Knee pads on a training machine ride on a sleeve that the therapist sets to the patient's leg. This part is the upright that the sleeve slides on; it leans back 12°.

Measured along its axis from the foot:
- The foot stands on a level steel tube. The top end, at 499 mm, is closed by a cap and held by a tie bar at 507 mm.
- The sleeve has bought acetal liners for a 40 mm square, centred at 175 and 339 mm when lowest, and travels 150 mm up.
- An 8 mm sprung pin in the sleeve's side locks it every 25 mm, from 307 to 457 mm. Its tip reaches 5 mm past the face.
- Worst load: 2.2 kN, level, fore and aft, in line with 547 mm when the sleeve is lowest.
- Indoors; 60 a year.

The liners fix a 40 mm square outside, so only the wall is free. With the sleeve lowest, the tie bar takes 2.15 × 547 / 507 = 2.3 kN, and the moment at the upper liner is 2.3 × 168 = 390 N m. A 4 mm wall has a section modulus of 5,800 mm³, which gives 67 MPa. S355 precision tube carries that easily, and its drawn faces let the liners slide.

Seven 8.5 mm holes, 25 mm apart, take the pin. They go through one side wall only, because the pin reaches just 1 mm beyond it. That wall lies beside the fore and aft bending, so the holes sit at its neutral line and cost little strength.

The tube is sawn square at the top and at 12° at the foot, so that it stands flat on its level seat for welding. The tie bar takes most of the moment off that weld, but not all: on a quite stiff seat, 110 N m would be left with the sleeve lowest, and 170 N m with it highest. That is 170 / 5.8 = 29 MPa in the tube, so a weld all round holds it easily.

The model, in CadQuery:

```python
"""Post. It is held at both ends, so its foot's weld takes only a small part of the moment."""

import math
import cadquery as cq


def sin(angle):
    return math.sin(math.radians(angle))


def cos(angle):
    return math.cos(math.radians(angle))


def tan(angle):
    return math.tan(math.radians(angle))


LEAN = 12
COLUMN_Z = 25
TIE = (30, 20)
TIE_W = 653
PLATE_Z = 175
POST = 40
POST_WALL = 4
POST_V = -83
POST_CAP_T = 8
POST_W = ((PLATE_Z - COLUMN_Z + POST_V * sin(LEAN)) / cos(LEAN), TIE_W - TIE[1] / 2 - POST_CAP_T)
INDEX_W, INDEX_STEP, INDEX_DOWN, INDEX_UP, INDEX_HOLE = 468, 25, 25, 125, 8.5  # kneecaps 423 to 570 above the soles


def tube_corner(wall):
    return min(1.5 * wall, 6)


def box_tube(wide, high, wall, length):
    """A square-cut length of box section, along z from the origin."""
    outer = cq.Workplane("XY").rect(wide, high).extrude(length).edges("|Z").fillet(tube_corner(wall))
    inner = (
        cq.Workplane("XY")
        .rect(wide - 2 * wall, high - 2 * wall)
        .extrude(length)
        .edges("|Z")
        .fillet(tube_corner(wall) - wall)
    )
    return outer.cut(inner)


INDEX_HOLES_W = range(INDEX_W - INDEX_DOWN, INDEX_W + INDEX_UP + 1, INDEX_STEP)

post = box_tube(POST, POST, POST_WALL, POST + POST_W[1] - POST_W[0]).translate((0, 0, -POST))

# The foot's saw cut, which leans along y
foot_cut = (
    cq.Workplane("YZ")
    .polyline([
        (-POST, -POST * tan(LEAN)),
        (POST, POST * tan(LEAN)),
        (POST, -2 * POST),
        (-POST, -2 * POST),
    ])
    .close()
    .extrude(POST, both=True)
)

# The index holes, through the wall at +x only
index_holes = (
    cq.Workplane("YZ", origin=(POST / 2, 0, 0))
    .pushPoints([(0, w - POST_W[0]) for w in INDEX_HOLES_W])
    .circle(INDEX_HOLE / 2)
    .extrude(-POST_WALL)
)

result = post.cut(foot_cut).cut(index_holes)
```
